We need the screw that clamps a stranded power cable inside an aluminium connector.

Take the connector's front face as datum. A 3/4-16 UNF hole, countersunk 0.85 mm deep, runs in from it at right angles and meets a cable bore of 22.5 mm diameter, whose axis lies 20 mm down and whose floor lies 31.25 mm down. The bore's roof holds the only thread. Cables measure 5.9 to 20.7 mm over the strands, copper or aluminium, and the smallest must be gripped as surely as the largest.

The fitter drives the screw from the front with a 3/8 inch hex key at 42.4 N m. Backed off until the bore is clear, it must still be held by its thread and stand no more than 19 mm above the face. The joint runs hot, up to 130 °C, and must not slacken. Quantity: 80,000 a year.

Steel would expand less than the aluminium connector and lose grip when hot, so the screw is 6061-T6, turned from bar and tin plated.

Torque gives a thrust of 42.4 / (0.2 x 0.01905) = 11.1 kN. The tip is a dome of R11, which nests in the R11.25 bore and can close right down on its floor, so thin cables cannot slip beneath it.

The travel sets the length of 27 mm. On the floor of the empty bore the outer end lies 4.25 mm below the face, within easy reach of the key. With the bore clear it stands 18.25 mm above the face, inside the 19 mm allowed, with about 2.4 mm of thread still engaged.

The socket is 9.6 mm across flats and 14 mm deep. It is drilled 9.7 mm first, to 15.5 mm, so the broach cuts only the corners and the chips have room. About 3 mm of wall remains between those corners and the thread root.

CAD program (build123d, mm):

```python
"""Set screw. Z = 0 is its own outer end, not the connector's face; the tip points to -Z."""

from math import radians, sqrt, tan
from build123d import *

POINT_ANGLE = 140
THREAD_D = 19.05
SET_L, TIP_R = 27, 11  # the oval point nests in the port and closes right down on its floor
TIP_H = TIP_R - sqrt(TIP_R**2 - (THREAD_D / 2)**2)
SET_CHAMFER = 1
SOCKET_AF, SOCKET_DEPTH = 9.6, 14  # for a 3/8 in key, ASME B18.3
SOCKET_DRILL, SOCKET_DRILL_DEPTH = 9.7, 15.5
SOCKET_MOUTH, SOCKET_MOUTH_ANGLE = 12.4, 120
UNDER_PLANE = (Align.CENTER, Align.CENTER, Align.MAX)


def point_length(d, angle=POINT_ANGLE):
    """Height of a drill's or countersink's cone."""
    return d / 2 / tan(radians(angle / 2))


r = THREAD_D / 2
with BuildPart() as screw:
    with BuildSketch(Plane.XZ):
        with BuildLine():
            Polyline((0, -SET_L), (0, 0), (r - SET_CHAMFER, 0), (r, -SET_CHAMFER), (r, TIP_H - SET_L))
            RadiusArc((r, TIP_H - SET_L), (0, -SET_L), TIP_R)
        make_face()
    revolve()

    # Socket: drilled with room for the chips, countersunk, broached
    CounterSinkHole(SOCKET_DRILL / 2, SOCKET_MOUTH / 2, SOCKET_DRILL_DEPTH, SOCKET_MOUTH_ANGLE)
    with Locations((0, 0, -SOCKET_DRILL_DEPTH)):
        Cone(0, SOCKET_DRILL / 2, point_length(SOCKET_DRILL), align=UNDER_PLANE, mode=Mode.SUBTRACT)
    with BuildSketch():
        RegularPolygon(SOCKET_AF / 2, 6, major_radius=False)
    extrude(amount=-SOCKET_DEPTH, mode=Mode.SUBTRACT)

result = screw.part
```
